- A rubber band seals the turning gap of a robot joint. One edge grips the turning link; the other must slide on this part.
- Datum: the end face of the fixed housing, z outward.
- Housing: aluminium, bore Ø142, at least 10 mm of it free behind the face.
- Band: NBR, made Ø147.2 inside, to run stretched on Ø149. Silicone grease.
- A clamp on the turning link begins at z = 3 and reaches Ø149. Inside, a Ø122 neck turns.
- Motion: up to 360° either way, at 120°/s.
- Dust and splashes outside. No fasteners fit here.
- Needed: 8,000 a year.

The band rubs at 0.0745 m × 2.09 rad/s = 0.16 m/s, with only a film of grease, so the seat should be slippery by itself. PTFE is. It can't be injection moulded like common plastics, so I turn the ring from tube.

The section is an L. The flange is 2.5 mm thick and Ø149 outside, which gives the band its seat. It stops 0.5 mm short of the clamp, so the two don't rub, yet the clamp keeps the ring from creeping out.

The other leg reaches 2.5 mm into the housing. It is Ø141.9 in the Ø142 bore, which leaves 0.05 mm a side for glue. A press fit won't do: 0.04 mm of squeeze a side would hold the soft ring at the temperature at which it is fitted, but no colder. PTFE shrinks about 0.0001 per kelvin more than aluminium, which is 0.014 mm on this diameter, so 6 K of cooling would free the ring and let splashes in behind its flange. So I have leg and flange back etched for bonding, with the Ø149 seat masked to keep it slippery, and glue them all round to the degreased housing with epoxy, before the band is greased. The Ø139 bore leaves that leg 1.45 mm thick and stays 8.5 mm clear of the turning neck.

The part in CadQuery (millimetres):

```python
"""Slide ring large. Here the housing's end face is z = -80, and outward is -Z."""

import cadquery as cq

EDGE = 0.3
BAND_WALL = 1
SPIGOT = 2.5

r = 75.5  # skin: radius, output end
end = 80
slide = 2.5  # connection: slide ring
gear_r = 71
band_r = r - BAND_WALL

# The band turns on it; the clamp beyond it keeps it from creeping out of the housing.
inside, outside = gear_r - 1.5, gear_r - 0.05  # room for epoxy; leg and flange back are etched, the band's seat is not

result = (
    cq.Workplane("XZ")
    .polyline([
        (inside, -end - slide),
        (band_r - EDGE, -end - slide),
        (band_r, -end - slide + EDGE),
        (band_r, -end),
        (outside, -end),
        (outside, SPIGOT - end - EDGE),
        (outside - EDGE, SPIGOT - end),
        (inside, SPIGOT - end),
    ])
    .close()
    .revolve(360, (0, 0, 0), (0, 1, 0))
)
```
